Design the ring that locks a vertical lead screw to its motor in a 3D printer's bed lift. The screw's foot is 13.97 mm across and bored to sit over a 6.35 mm motor shaft, whose flat lies 2.5 mm from the axis. A 4.1 mm cross hole, 5 mm above the foot's end, opens onto that flat. The foot turns on a plastic washer 24 mm across, which the ring should also cover. All this stands inside a 38.1 mm bore in a fixed plate that ends 9.6 mm above the washer, and a 4.5 mm hole in the plate gives a key access at the cross hole's height. The motor holds 1.1 N m; the screw presses down with up to 310 N if the lift stalls. Each printer has two, so 80 are needed a year.

One M4 set screw can lock all three pieces: it threads through the ring, passes the cross hole and presses on the shaft's flat. The ring's task is to give that screw a long thread. With a 14 mm bore and 37.5 mm outside, the thread is 11.75 mm long, and a 16 mm set screw on the flat ends 0.25 mm below the surface, close to the key hole.

The outside leaves 0.3 mm all round in the plate's bore. A height of 10 mm puts the set screw at mid-height, and the flat lower face covers the whole washer. Edges are broken by 0.5 mm so that they don't cut into the plastic.

It is turned and bored from 6061 bar, then cross-drilled and tapped. Black anodising protects it, but its coat of 0.01 to 0.02 mm grows by up to half its thickness into the bore. That narrows the bore by up to 0.02 mm, and the foot has only 0.03 mm of play, so the bore must measure 14 mm after anodising.

CAD program (build123d, mm):

```python
"""Z collar."""

import math
from collections import namedtuple
from build123d import *

TAP_DRILL = {3: 2.5, 4: 3.3, 5: 4.2, 6: 5, 8: 6.8}
LEAD_IN = 0.3
Z_SCREW_D = 14
COLLAR_D, COLLAR_H, COLLAR_EDGE, COLLAR_SCREW_AT = 37.5, 10, 0.5, 5
X = Vector(1, 0, 0)
CUT = Mode.SUBTRACT
Bore = namedtuple("Bore", "at along d depth tap tap_depth sink reamed pitch", defaults=(0, 0, 0, False, 0))


def tapped(at, along, size, depth):
    return Bore(at, along, TAP_DRILL[size], depth + size / 2, size, depth)


def outline(corners, plane=Plane.XY):
    """A sketch through corners (x, y) or (x, y, radius)."""
    with BuildSketch(plane, mode=Mode.PRIVATE) as sketch:
        Polygon(*[p[:2] for p in corners], align=None)
        for radius in sorted({p[2] for p in corners if len(p) > 2}):
            spots = [p[:2] for p in corners if p[2:] == (radius,)]
            fillet([v for v in sketch.vertices() if any(math.dist((v.X, v.Y), p) < 1e-4 for p in spots)], radius)
    return sketch.sketch


def drill(holes):
    for hole in holes:
        r, mouth = hole.d / 2, hole.sink / 2
        wall = [(mouth, 0), (r, mouth - r)] if mouth else [(r, 0)]
        if hole.tap:
            wall = [(hole.tap / 2, 0), (hole.tap / 2, hole.tap_depth), (r, hole.tap_depth)]
        frame = Plane(hole.at, z_dir=hole.along)
        section = outline([(0, 0), *wall, (r, hole.depth), (0, hole.depth + 0.6 * r)], Plane(hole.at, frame.x_dir, -frame.y_dir))
        revolve(section, Axis(hole.at, hole.along), mode=CUT)


def ring(bore, d, length, edge=LEAD_IN):
    """The half section of a sleeve with broken edges."""
    a, b = bore / 2, d / 2
    return outline([(a, edge), (a + edge, 0), (b - edge, 0), (b, edge), (b, length - edge), (b - edge, length), (a + edge, length), (a, length - edge)], Plane.XZ)


COLLAR_HOLES = [tapped((COLLAR_D / 2, 0, COLLAR_SCREW_AT), -X, 4, 14)]

with BuildPart() as collar:
    revolve(ring(Z_SCREW_D, COLLAR_D, COLLAR_H, COLLAR_EDGE))
    drill(COLLAR_HOLES)

result = collar.part
```
